The plug closes a small air cylinder and takes the hose fitting. Distances are from the cylinder body's end face.

- Seat in the body: 8 mm across, 2.1 mm deep, ending in a step down to the 7 mm bore. The piston comes to 2.3 mm inside the end face.
- An end plate, 2 mm thick, is screwed on over it. Its hole is 7 mm, with a recess 8.1 mm across and 0.4 mm deep on the inner side. The plate must seat fully on the body.
- Seal to the body: O-ring 6 x 1 mm.
- Fitting: M3 with a 5.5 mm stud, a 7 mm hexagon and an O-ring 2.8 x 1 mm under it. It is tightened to 0.15 N m, and the plug mustn't turn.
- Air at 0.6 MPa. The plug may stand up to 4 mm out of the plate.
- 3,000 a year.

A flange inside the plate holds the plug without thread or glue. Air pushes it out with 0.6 × 50 = 30 N, which the plate's recess takes. The plug is turned from 6061, with groove and thread cut from the collar's end, and anodised.

The flange is 7.93 mm across and 2.4 mm long. It fills the plate's recess but stays 0.1 mm off the step in the body, so it can't hold the plate away. Its O-ring groove has a 6.4 mm floor, which leaves 0.8 mm for the cord and squeezes it by 18% once stretched.

The 6.8 mm collar stands 3.1 mm out of the plate and has flats 6 mm apart, where a spanner holds it while the fitting is tightened. The M3 thread runs right through and carries the air. A seat 4.9 mm across and 0.8 mm deep squeezes the fitting's O-ring by 20% when the hexagon touches down.

CAD program (build123d, mm):

```python
"""Bore plug. Along z, from the face toward the piston at 0 to the fitting's seat."""

from build123d import *

PISTON_PLAY = 0.07  # piston and plug in their bores, before anodising
EDGE_BREAK = 0.15
BODY_L = 28
PLUG_SEAT_D = 8
PLUG_SEAT_L = 2.1
PLATE_T = 2
FLANGE_SEAT_L = 0.4
COLLAR_D = 6.8
COLLAR_OUT = 3.1  # beyond the plate
COLLAR_FLATS = 6  # a spanner holds the plug here while the fitting is tightened
PLUG_FLOAT = 0.1  # off the bore's step, so that the plate always seats on the body
ORING_LAND = 0.45  # from the plug's inner face to the groove
ORING_GROOVE_D = 6.4  # squeezes the stretched cord by 18%
ORING_GROOVE_L = 1.3
PORT_D = 3  # M3 x 0.5 air port, tapped through
FACE_SEAT_D = 4.9
FACE_SEAT_L = 0.8  # squeezes the fitting's O-ring by 20% when the hexagon seats
PLUG_D = PLUG_SEAT_D - PISTON_PLAY
PLUG_X = BODY_L / 2 - PLUG_SEAT_L + PLUG_FLOAT  # its inner face
FLANGE_L = BODY_L / 2 + FLANGE_SEAT_L - PLUG_X
FITTING_X = BODY_L / 2 + PLATE_T + COLLAR_OUT
PLUG_L = FITTING_X - PLUG_X
ORING_Z = ORING_LAND + ORING_GROOVE_L / 2
STANDING = (Align.CENTER, Align.CENTER, Align.MIN)

with BuildPart() as plug:
    Cylinder(PLUG_D / 2, FLANGE_L, align=STANDING)
    Cylinder(COLLAR_D / 2, PLUG_L, align=STANDING)
    ends = plug.faces().filter_by(Axis.Z).sort_by(Axis.Z)
    chamfer(ends[0].edges() + ends[-1].edges(), EDGE_BREAK)
    with BuildSketch(Plane.XY.offset(ORING_Z)):  # O-ring groove
        Circle(PLUG_SEAT_D)
        Circle(ORING_GROOVE_D / 2, mode=Mode.SUBTRACT)
    extrude(amount=ORING_GROOVE_L / 2, both=True, mode=Mode.SUBTRACT)
    with BuildSketch(Plane.XY.offset(PLUG_L)):  # spanner flats
        Circle(COLLAR_D)
        Rectangle(3 * COLLAR_D, COLLAR_FLATS, mode=Mode.SUBTRACT)
    extrude(amount=-COLLAR_OUT, mode=Mode.SUBTRACT)
    with Locations((0, 0, PLUG_L)):
        CounterBoreHole(PORT_D / 2, FACE_SEAT_D / 2, FACE_SEAT_L)

result = plug.part
```
